In a robot's plastic wrist, this piece holds a 16 mm motor, draws away its 1.1 W of heat and lets it shift 0.4 mm each way to tension a belt that pulls with some 24 N toward the wrist axis, 29 mm off along x. From the motor's axis, on the pocket's floor, holes for 1.7 mm thread-forming screws lie at (6.4, ±7.8) and (10.1, 0), the motor has a 5 mm bush 1.2 mm high and M2 threads at (±5.5, 0), and a pulley 11.9 mm across starts 3.7 mm above the floor. The pocket's wall has a 10 mm radius about (1, 0) and widens to 11.4 mm about (29.6, 0); 4 mm posts stand at (11.5, ±9.1) and a 13 mm boss on the wrist axis. Yearly need: 3,000.

Heat and space decide this piece. Plastic would keep the heat at the motor, so I use aluminium sheet, cut by laser and tumbled. It is flat and needs no tool.

The pulley runs 3.7 mm above the floor and the M2 heads beneath it are 1.6 mm high. A plate of 1.5 mm leaves them 0.6 mm of air and is still thicker than the motor's bush.

Three slots allow the 0.4 mm of travel each way. Their screws lie outside the pulley and clear of the belt's runs, so they can be tightened with the belt in place and drawn tight.

For more cooling surface, a tongue 12.4 mm wide runs on toward the wrist. It passes between the two posts and ends 21 mm from the motor's axis, about 1 mm short of the wrist's boss at full travel. The rest of the outline follows the pocket's wall. Away from the wrist its two rear corners lie at (-8, ±4.2), measured from the motor's axis, with a 5 mm radius. That leaves some 0.2 mm of air at full travel. With these corners at (-8.4, ±4.6) the plate would meet the wall after about 0.15 mm, short of the 0.4 mm asked.

The model, in CadQuery:

```python
"""Wrist motor plate. The origin lies on the wrist axis, with the motor's axis at x = -28.97; z = 0 is the pocket's floor."""

import math
import cadquery as cq

CLEAR = {1.6: 1.9, 1.7: 2, 2: 2.4, 2.2: 2.6, 2.9: 3.3, 3: 3.4}


def polar(radius, angle, about=(0, 0)):
    return about[0] + radius * math.cos(math.radians(angle)), about[1] + radius * math.sin(math.radians(angle))


def belt_centres(teeth, big, small):
    """Distance between two pulleys under an endless belt of 2 mm pitch."""
    r1, r2, c = big / math.pi, small / math.pi, 30
    for _ in range(20):
        a = math.asin((r1 - r2) / c)
        c = (2 * teeth - r1 * (math.pi + 2 * a) - r2 * (math.pi - 2 * a)) / (2 * math.cos(a))
    return c


WRIST_BELT = (47, 20, 16)
WRIST_MOTOR_X = -belt_centres(*WRIST_BELT)
WRIST_MOTOR_SCREWS = [(WRIST_MOTOR_X + s * 5.5, 0) for s in (1, -1)]
SLIDE_T, SLIDE_TRAVEL, SLIDE_END = 1.5, 0.4, -8
SLIDE_SCREWS = [polar(10.1, a, (WRIST_MOTOR_X, 0)) for a in (-51, 0, 51)]

x, z = SLIDE_SCREWS[-1]
half = [(WRIST_MOTOR_X - 8, 4.2, 5), (WRIST_MOTOR_X - 2.5, 9.4, 5), (x + 2.4, z + 2.2, 1.5), (x + 2.6, 6.2, 1), (SLIDE_END, 6.2, 2)]
corners = half + [(u, -v, r) for u, v, r in half[::-1]]

plate = cq.Workplane("XY").polyline([(u, v) for u, v, _ in corners]).close().extrude(SLIDE_T)
for u, v, r in corners:
    plate = plate.edges("|Z").edges(cq.selectors.NearestToPointSelector((u, v, SLIDE_T / 2))).fillet(r)

plate = (
    plate.faces(">Z").workplane(origin=(0, 0, 0))
    .pushPoints([(WRIST_MOTOR_X, 0)]).circle(5.2 / 2).cutThruAll()
    .faces(">Z").workplane(origin=(0, 0, 0))
    .pushPoints(WRIST_MOTOR_SCREWS).circle(2.2 / 2).cutThruAll()
    .faces(">Z").workplane(origin=(0, 0, 0))
    .pushPoints(SLIDE_SCREWS).slot2D(2 * SLIDE_TRAVEL + CLEAR[1.7], CLEAR[1.7]).cutThruAll()
)

result = plate
```
